- Carries a servo motor's torque into a robot reducer: 6 N m rated, 18 N m peak, at up to 3000 rpm in both directions.
- Distances are from the motor's mounting face along its shaft.
- Shaft: Ø22 mm, ends at 50 mm, with a 6 mm parallel key and an M6 thread in its end.
- It drives three gears of 54 teeth, module 1, 20° pressure angle, spaced evenly at 36 mm centres. Their teeth lie from 69 to 77 mm.
- A radial shaft seal for Ø35 mm runs on the part from 14 to 21 mm and keeps the reducer's grease out of the motor.
- The opening round it beyond the seal is Ø41 mm.
- Motor and pinion are withdrawn together for service.
- 600 a year, two per robot.

A 36 mm centre distance with 54 teeth leaves 18 teeth here. At the peak, 18 N m / 9 mm = 2 kN is shared by three gears; 667 / (8 × 0.31) gives about 270 MPa at each tooth's root. That calls for case-hardened 16MnCr5. Hobbing suits this number.

One piece does three jobs. The Ø35 mm hub holds the key and serves as the seal's track, so it is hardened and ground. A Ø15 mm neck, just under the 15.5 mm root circle, lets the hob run out, as does the 4 mm bevel on the hub's end. The teeth run from 68.5 to 79 mm and cover their partners fully.

At the bore's end a relief of Ø28.4 mm gives the keyway tool room to finish. An M6 screw through the middle pulls the pinion against the shaft's end. Under its head goes a bonded seal washer, 11 mm across and 1 mm thick: without it, grease could pass the shaft seal through the screw's hole and the keyway. The Ø20 mm toothed tip passes easily through the seal.

CAD program (CadQuery, mm):

```python
"""Large pinion; z = 0 is the motor's mounting face, and the shaft points to -z."""

import math
import cadquery as cq


def polar(radius, angle):
    return radius * math.cos(math.radians(angle)), radius * math.sin(math.radians(angle))


LEAD = 0.5
CLEARANCE = {6: 6.6}
MODULE, PINION_TEETH, BACKLASH = 1, 18, 0.08
KEYWAY_DEPTH, KEYWAY_RELIEF, PINION_NECK = 2.8, 6, 15

shaft, shaft_length, key = 22, 50, 6
seal = (35, 47, 7)
hub, hub_bevel, teeth = (12, 54), 4, (68.5, 79)


def gear_outline(sketch, teeth):
    """Involute teeth of 20 degrees, one of them on +x."""
    pitch = MODULE * teeth / 2
    base, root, tip = pitch * math.cos(math.radians(20)), pitch - 1.25 * MODULE, pitch + MODULE
    involute = lambda r: math.degrees(math.sqrt(max(r * r / base / base - 1, 0)) - math.acos(min(base / r, 1)))
    half = lambda r: math.degrees((math.pi * MODULE / 2 - BACKLASH) / 2 / pitch) + involute(pitch) - involute(r)
    radii = [base + (tip - base) * f for f in (0, 0.15, 0.4, 0.7, 1)]
    step = 360 / teeth
    sketch = sketch.moveTo(*polar(root, -half(base)))
    for k in range(teeth):
        a = k * step
        sketch = (
            sketch.lineTo(*polar(base, a - half(base)))
            .spline([polar(r, a - half(r)) for r in radii[1:]], includeCurrent=True)
            .threePointArc(polar(tip, a), polar(tip, a + half(tip)))
            .spline([polar(r, a + half(r)) for r in radii[-2::-1]], includeCurrent=True)
            .lineTo(*polar(root, a + half(base)))
            .threePointArc(polar(root, a + step / 2), polar(root, a + step - half(base)))
        )
    return sketch.close()


# Outside and bore of the blank, from the motor's end; the hub's bevel lets the hob run out.
hub_r, bore, tip, floor = seal[0] / 2, shaft / 2, MODULE * (PINION_TEETH / 2 + 1), -shaft_length
(h0, h1), (t0, t1), neck = hub, teeth, PINION_NECK / 2
outside = [
    (hub_r - LEAD, -h0), (hub_r, -h0 - LEAD), (hub_r, hub_bevel - h1), (hub_r - hub_bevel, -h1),
    (neck + 1, -h1), (neck, -h1 - 1), (neck, -t0), (tip, -t0), (tip, LEAD - t1), (tip - LEAD, -t1),
]
relief = bore + KEYWAY_DEPTH + 0.4
inside = [
    (bore + LEAD, -h0), (bore, -h0 - LEAD), (bore, floor + KEYWAY_RELIEF), (relief, floor + KEYWAY_RELIEF),
    (relief, floor), (CLEARANCE[6] / 2, floor), (CLEARANCE[6] / 2, -t1),
]
blank = cq.Workplane("XZ").polyline(outside + inside[::-1]).close().revolve(360, (0, 0), (0, 1))

tooth_gaps = gear_outline(
    cq.Workplane("XY", origin=(0, 0, -t1)).circle(PINION_TEETH), PINION_TEETH
).extrude(t1 - t0)

keyway = cq.Workplane("XY", origin=(0, 0, floor + 1)).box(
    bore + KEYWAY_DEPTH, key, shaft_length - 1 - h0, centered=(False, True, False)
)

result = blank.cut(tooth_gaps).cut(keyway)
```
